A coolant filter housing is a 170 x 4 mm stainless tube, lying flat. This part closes its far end and leads the clean coolant out; 600 are made a year. Take the tube's end as datum. The outlet pipe to be welded on is 114.3 mm outside with a 6 mm wall, and the part may take up to 50 mm of length. A filter element, pushed in blind from the other end, is 120 mm across and has a sealed spigot of 108.1 mm diameter, 18 mm long with a 2 mm chamfer. Its shoulder must come to rest 8 mm beyond the datum, and its ribs centre it in the tube to within 1 mm. The coolant is 25% glycol at up to 8 bar, and the spigot's bore must stay round after welding.

Welding pulls thin rings out of round, so the element's seat has to lie in thick metal between the two welds. I turn the head from 316 hollow bar, to match the housing.

It starts as a skirt 8 long with the tube's own 4 mm wall, which makes an even butt weld. Then comes a flange 20 thick, and last a neck 8 long, 114.3 outside with a 3 mm wall. The pipe's wall is 6, so the bore steps in by 3 at that weld; the neck's 3 is enough for the pressure, at 0.8 x 54 / 3 = 14.4 MPa. The total is 36. The spigot ends at 26, still in the flange and 10 short of the neck's weld.

The bore is 108.3, leaving 0.2 for the spigot. A cone 7 deep opens it to 116.3, to lead the element in unseen. That leaves the 120 shoulder a ring only 1.85 wide to rest on, so sealing is left to the spigot.

At 8 bar the flange sees roughly 2 x 1.24 x 0.8 x 81² / 20² = 33 MPa, with the factor 2 for its hole.

The model, in FreeCAD:

```python
"""Filter head."""

import FreeCAD as App
import Part
from FreeCAD import Vector

DN100_OD = 114.3
WALL = 3
PIPE_D, PIPE_T = 170, 4  # the shop stocks no 168.3 x 3; this tube has its bore
BRANCH_BORE = DN100_OD - 2 * WALL
HEAD_L = 36
SKIRT = 8
FUNNEL = (4, 7)


def turned(*profile):
    """A round piece from its outline, (radius, z)."""
    points = [Vector(r, 0, z) for r, z in profile]
    face = Part.Face(Part.makePolygon(points + points[:1]))
    return face.revolve(Vector(0, 0, 0), Vector(0, 0, 1), 360)


big, small, seat = PIPE_D / 2, DN100_OD / 2, BRANCH_BORE / 2

result = turned((big - PIPE_T, 0), (big, 0), (big, HEAD_L - SKIRT), (small, HEAD_L - SKIRT), (small, HEAD_L),
                (seat, HEAD_L), (seat, SKIRT + FUNNEL[1]), (seat + FUNNEL[0], SKIRT), (big - PIPE_T, SKIRT))
Part.show(result)
```
